- Top length of a robot's mast, which carries a screen and, above it, a camera. Leads run up inside.
- Datum: the pipe's lower end, z up, x to the robot's left, y to the rear.
- Below: an ABS pipe tee with a 48.4 mm socket, 20 mm deep, whose floor is at z 0.
- Above: an ABS elbow with the same socket, whose floor is at z 195.
- The screen's bracket straddles the pipe, with its legs 48.3 mm apart. Two M5 bolts cross along x at z 51 and 111, each inside an 8 mm spacer tube as long as the pipe is wide.
- A 6 mm display lead with a small plug and a 1.6 mm earth lead leave to the rear at z 86.
- Worst push: 30 N at the camera, 327 mm above the datum.
- Five a year, indoors.

Both neighbours are ABS sockets for 1 1/2 inch pipe, so ABS pipe of that size, 48.3 mm outside and 40.9 inside, cements straight into them. It is sawn to 195 mm, drilled, and needs nothing else.

The cross holes are 8.1 mm, to let the spacer tubes through with little play. The bolts then clamp on the tubes and can't squeeze the pipe. The 12 mm hole at the rear passes both leads, one after the other, with room for the plug.

The lower bolt holes are the weak place when the push comes from the side, because they lie where the bending stress is highest. There 30 N × 276 mm = 8.3 N m, on a section modulus of about 4,100 mm³, gives 2 MPa. Even three times that at the holes' edges is low for ABS.

CAD program (CadQuery, mm):

```python
"""Head pipe."""

import cadquery as cq

SHEET = 2
DECK_T = 3
DRUM_TOP = 348
RING_TOP = DRUM_TOP + SHEET
DECK_Z = RING_TOP + DECK_T
PIPE_D = 48.3
PIPE_WALL = 3.7
PIPE_BORE = PIPE_D - 2 * PIPE_WALL
FLANGE_H = 19
ADAPTER_Z, ADAPTER_H, DEEP_SOCKET = DECK_Z + FLANGE_H, 82, 24
LONG_PIPE, COUPLING_L = 335, 58
LOWER_PIPE_Z = ADAPTER_Z + ADAPTER_H - DEEP_SOCKET
BANDED_Z = LOWER_PIPE_Z + LONG_PIPE - DEEP_SOCKET
UPPER_PIPE_Z = BANDED_Z + COUPLING_L - DEEP_SOCKET
PLAIN_SOCKET = 26
PLAIN_Z = UPPER_PIPE_Z + LONG_PIPE - PLAIN_SOCKET
SPEAKER_TEE_Z = PLAIN_Z + COUPLING_L
SPEAKER_TEE_H = 81
SHOULDER_TEE_Z = SPEAKER_TEE_Z + SPEAKER_TEE_H
SHOULDER_TEE_H = 86
HEAD_PIPE_Z, HEAD_PIPE = SHOULDER_TEE_Z + SHOULDER_TEE_H, 195
SCREEN_BOLT_Z = (1360, 1420)
DISPLAY_LEAD_Z = 1395
DISPLAY_LEAD_D = 12
SPACER_HOLE = 8.1


def make_pipe(length):
    return cq.Workplane("XY").circle(PIPE_D / 2).circle(PIPE_BORE / 2).extrude(length)


screen_bolts = (
    cq.Workplane("YZ")
    .pushPoints([(0, z - HEAD_PIPE_Z) for z in SCREEN_BOLT_Z])
    .circle(SPACER_HOLE / 2)
    .extrude(PIPE_D, both=True)
)
display_lead = (
    cq.Workplane("XZ")
    .center(0, DISPLAY_LEAD_Z - HEAD_PIPE_Z)
    .circle(DISPLAY_LEAD_D / 2)
    .extrude(-PIPE_D)
)

result = make_pipe(HEAD_PIPE).cut(screen_bolts).cut(display_lead)
```
